In our kiosk a metal ring comes down and snaps a plastic lid onto a full paper cup. We want something soft between ring and lid, so that the force spreads evenly and the lid isn't marked.

The ring's underside is a flat annulus, 92 mm outside and 83 mm inside. The lid has a flat shoulder between 80 and 92 mm diameter, and inside that a crown rises 9 mm, which must pass up into the ring. Two suction cups also work inside the ring.

The press gives 80 N as a rule and 120 N at most, a few dozen times a day. It touches lids that people drink from, and it meets steam and splashes. Only 200 are needed in a year, so please don't plan a mould for it.

The pad touches lids, so it must be food-grade, and it must stand steam. White EPDM sheet does both. Without a mould, a flat ring cut by laser from sheet is the obvious form, glued under the press ring.

It follows the metal ring, 92 mm outside and 83 mm inside. The whole face is backed, and the lid's 80 mm crown passes with 1.5 mm all round. That leaves a contact band 4.5 mm wide on the lid's shoulder.

The area is π/4 x (92² - 83²) = 1,237 mm², so 80 N gives 0.065 MPa and 120 N about 0.1 MPa. That is gentle on a thin lid. To even out a slightly tilted lid, the pad should give about 1 mm. Solid EPDM can't: even a soft grade of 40 Shore A, with a modulus of about 1.7 MPa, gives at most 0.065 / 1.7 x 4 = 0.15 mm at 80 N. Before the pad is made, its material must change to white food-grade silicone sponge, closed-cell and still 4 mm thick, in a grade that 0.065 MPa presses in by a quarter, which is 1 mm. It stands steam too, but needs a silicone glue. Whether it evens out a tilted lid is to be tested with real lids.

The model, in FreeCAD:

```python
"""Press pad. It is to give a millimetre as the lid is pressed home, which takes soft sponge, not solid rubber."""

import FreeCAD as App
import Part
from FreeCAD import Vector

PRESS_D = 92
PRESS_MOUTH = 83
PAD_T = 4

d = PRESS_D
wall = (PRESS_D - PRESS_MOUTH) / 2
length = PAD_T

cut_off = Part.makeCylinder(d / 2, length).cut(Part.makeCylinder(d / 2 - wall, length))

result = cut_off
Part.show(result)
```
